Fine wire of 0.2 mm is wound directly round the nine teeth of a small generator's steel stack, and its enamel must not touch the punched edges. The stack is 10 mm long with a 36 mm bore; its teeth are 5 mm wide, and the slots run from 19.8 to 27.2 mm radius with 2.5 mm mouths. One insulator goes on from each end, which makes 10,000 a year. The stack's end face must stay free outside 28 mm radius, where it is seated, and a 34 mm rotor turns in the bore, so no wire may slip inward. Each tooth takes 230 turns, which build up 3.5 mm high on the insulator's end cover.

Nine lined slots, an end cover and wire guides in one piece call for injection moulding, in PA6, which is tough enough for thin walls that the wire pulls on.

Each insulator lines the slots to just short of the stack's middle, 4.95 mm deep, so two of the same piece cover the whole length without meeting before they seat. The lining is about 0.75 mm thick at the top, with 0.05 mm of play to the steel. Half a degree of draft on both faces thins it to about 0.65 mm at the tip. It stays open at the slot mouths, where the wire enters.

The end cover is 0.8 mm thick and stops at 27.7 mm radius, clear of the seat. At each tooth's tip a guard 10 mm wide stands 4 mm above the cover, to keep the turns from sliding into the bore. The winding is 3.5 mm high, so the guard overtops it by 0.5 mm; over a guard of 3 mm, the top 0.5 mm of the winding could slip toward the rotor.

CAD program (build123d, mm):

```python
"""Tacho insulator. It covers one end of the stack and lines the slots to their middle; z = 0 is the end of the stack."""

import math
from build123d import *

SHEET_T = 0.5
TACHO_SHEETS = 20
TACHO_L = TACHO_SHEETS * SHEET_T
TACHO_D = 62
TACHO_SLOTS = 9
TACHO_TOOTH_W = 5
TACHO_MOUTH = 2.5
TACHO_SLOT_R = (19.8, 27.2)
TACHO_COIL_R = (20.6, 25.3)
LINING_T, LINING_PLAY, LINING_DRAFT, LINING_R, GUARD_W, GUARD_H = 0.8, 0.05, 0.5, (18.4, 27.7), 10, 4


def drafted(sketch, height, angle):
    """A sketch that lies square to z, extruded up or down, its sides leaning in by the draft angle."""
    up, prisms = (0, 0, math.copysign(1, height)), []
    for face in sketch.faces():
        with BuildPart() as prism:
            extrude(face, amount=abs(height), dir=up)
            sides = [f for f in prism.faces() if f.bounding_box().size.Z > abs(height) / 2]
            draft(sides, Plane(origin=face.center(), z_dir=up), angle)
        prisms += prism.solids()
    return prisms


def tacho_slots(inset=0.0, mouths=True):
    with BuildSketch() as slots:
        Circle(TACHO_SLOT_R[1] - inset)
        RegularPolygon(TACHO_SLOT_R[0] + inset, TACHO_SLOTS, major_radius=False, rotation=180 / TACHO_SLOTS, mode=Mode.SUBTRACT)
        with PolarLocations(TACHO_D / 2, TACHO_SLOTS):
            Rectangle(TACHO_D / 2, TACHO_TOOTH_W + 2 * inset, mode=Mode.SUBTRACT)
        if mouths:
            with PolarLocations(TACHO_SLOT_R[0], TACHO_SLOTS, 180 / TACHO_SLOTS):
                Rectangle(6, TACHO_MOUTH)
    return slots.sketch


depth = TACHO_L / 2 - LINING_PLAY
with BuildPart() as insulator:
    with BuildSketch():
        Circle(LINING_R[1])
        Circle(LINING_R[0], mode=Mode.SUBTRACT)
        add(tacho_slots(LINING_T), mode=Mode.SUBTRACT)
    extrude(amount=LINING_T)
    add(drafted(tacho_slots(LINING_PLAY, False), -depth, LINING_DRAFT))
    add(drafted(tacho_slots(LINING_T), -depth, -LINING_DRAFT), mode=Mode.SUBTRACT)
    # A guard at each tooth's tip, higher than the 3.5 mm of winding, to keep the wire from the rotor
    with BuildSketch(Plane.XY.offset(LINING_T)):
        with PolarLocations(TACHO_COIL_R[0], TACHO_SLOTS):
            Rectangle(LINING_T, GUARD_W, align=(Align.MAX, Align.CENTER))
    extrude(amount=GUARD_H)

result = insulator.part
```
